A wafer-coating chamber has a lid that opens 90° about one hinge at the rear of its base. We need the fixed half of that hinge. Datum is the pin's axis with the lid shut. The base's upright wall lies 17 mm in front, the deck 25.5 mm below.

The lid's arm is 27 mm wide and holds a 7.96 mm bronze pin, 58 mm long. The arm's heel, 14 mm behind the axis, must meet a stop when the lid is upright. The lid's lower rear edge runs 17 mm in front and 7.5 mm above.

Vented, the lid rests on rubber rings 1 mm higher than under vacuum, and should lie nearly level. Upright, gas springs and lid weight press the heel down with 300 N x 25 mm + 69 N x 14 mm = 8.5 Nm, and lift the pin. The wall reaches 150 °C. Make 40 a year.

The pin must turn and also rise, so it runs in upright slots, 8.05 mm wide and 8.85 mm high. They let the vented lid lift 0.8 mm at the rear, close to the rings' 1 mm. Under vacuum the pin must stay off the slots' lower ends, or the hinge holds the lid up. As drawn, the gap there is only (8.05 - 7.96) / 2 = 0.045 mm, and the clevis can sit 0.3 mm too high in its 6.6 mm screw holes. So its height must be set when it is fitted: with the rings out and the lid pressed down on the base, lay 0.1 mm foil under both ends of the pin, push the clevis up against it, tighten the screws and draw the foil out. The pin can then still rise 8.85 - 7.96 - 0.1 = 0.79 mm.

I mill the clevis from 304 bar, which stands the hot wall without a coating. Each 15.4 mm ear's slot is milled from its own side, so a short cutter will do.

The gap for the arm is 27.2 mm wide. Its floor lies 14 mm below the axis and stops the heel just past 90°. That is 8.5 Nm / 14 mm = 610 N, on 7 mm of metal. The top edges have 4 mm chamfers, because the lid's lower edge swings back over the front one. Two M6 screws, 43 mm apart, sit in counterbores 10 mm deep.

CAD program (OpenSCAD, mm):

```openscad
// Hinge clevis. The pin floats in upright slots: the vented lid lies level on its rings, and the vacuum draws it down to its stop.

$fn = 96;

eps = 0.01;
SIDES = [-1, 1];
CLEAR = 6.6;
SINK = 11;
BLOCK = 280;
HALF = BLOCK / 2;
PIVOT = [0, HALF + 17, 25];
ARM_W = 27;
CLEVIS_W = 58;
HEEL = 14;
CLEVIS_SCREWS = 43;
CLEVIS_SCREW_DROP = 12;
CLEVIS_SINK = 10;
CLEVIS_EDGE = 4;
PIVOT_SLOT = 8.05;
LID_FLOAT = 0.8;

base = HALF - PIVOT[1];

// An outline on the YZ plane, extruded evenly to both sides.
module prism(wide) {
    rotate([90, 0, 90])
        linear_extrude(wide, center = true)
            children();
}

module drill(d, depth) {
    translate([0, eps, 0])
        rotate([90, 0, 0])
            cylinder(d = d, h = depth + eps);
}

difference() {
    prism(CLEVIS_W)
        polygon([
            [base, -21],
            [HEEL, -21],
            [HEEL, 8.5 - CLEVIS_EDGE],
            [HEEL - CLEVIS_EDGE, 8.5],
            [base + CLEVIS_EDGE, 8.5],
            [base, 8.5 - CLEVIS_EDGE]
        ]);

    translate([-ARM_W / 2 - 0.1, base - eps, -HEEL])
        cube([ARM_W + 0.2, HEEL - base + 2 * eps, HEEL + 9]);

    prism(CLEVIS_W + 2 * eps)
        hull()
            for (z = [0, LID_FLOAT])
                translate([0, z])
                    circle(d = PIVOT_SLOT);

    for (side = SIDES)
        translate([side * CLEVIS_SCREWS / 2, HEEL, -CLEVIS_SCREW_DROP]) {
            drill(CLEAR, HEEL - base + eps);
            drill(SINK, CLEVIS_SINK);
        }
}
```
